The thumb of an artificial hand swings on an upright 8 mm shaft in a plain bush of 8 mm bore and 10 mm outside, and something must keep the shaft from lifting out. The shaft's lower end, which has an M3 thread in its centre, stands 0.1 mm proud of the bush, and can be reached only from below through a hole of 10.4 mm, which the wrist's turning coupling later shuts 2.4 mm under the shaft; a side push on the thumb pulls the shaft up with as much as 150 N. It runs dry, and 300 are needed a year.

A plain disc on the shaft's end does this: it overlaps the bush, and turns with the shaft. At 9.6 mm diameter it passes the 10.4 mm hole with 0.4 mm a side, and laps the bush by 0.8 mm all round. Less the bush's edge break, some 20 mm² bear the 150 N, or about 8 MPa on average.

The disc clamps on the shaft and not on the bush, so the 0.1 mm by which the shaft stands proud becomes the thumb's end float. But the bush is bought, and its length may be off by 0.25 mm either way: with a shaft of fixed length, the longest bush would stand 0.15 mm beyond it and be clamped, so that the thumb sticks, and the shortest would leave 0.35 mm of float. So the shafts are turned 0.25 mm longer, enough for the longest bush; each bush is measured, and its shaft faced to stand 0.1 mm proud of it, before the thumb is put together.

An M3 countersunk screw centres the disc. Its cone, 6.72 mm at the mouth, is 1.66 mm deep, so I make the disc 1.9 mm thick and keep a short land under the cone. The screw's head lies flush, and 0.5 mm stays free above the coupling, or 0.25 mm with the longest bush. The disc is turned and parted off in 303 stainless, which cuts cleanly and needs no coating.

The model, in build123d:

```python
"""End washer. Screwed to the thumb's shaft, it holds the thumb down against the bush's end; z = 0 is on the shaft's lower end, and z points down."""

from build123d import *

END_WASHER = (9.6, 1.9)
END_WASHER_HOLE = (3.4, 6.72)
UP = (Align.CENTER, Align.CENTER, Align.MIN)

with BuildPart() as washer:
    Cylinder(END_WASHER[0] / 2, END_WASHER[1], align=UP)
    with Locations((0, 0, END_WASHER[1])):
        CounterSinkHole(END_WASHER_HOLE[0] / 2, END_WASHER_HOLE[1] / 2, counter_sink_angle=90)

result = washer.part
```
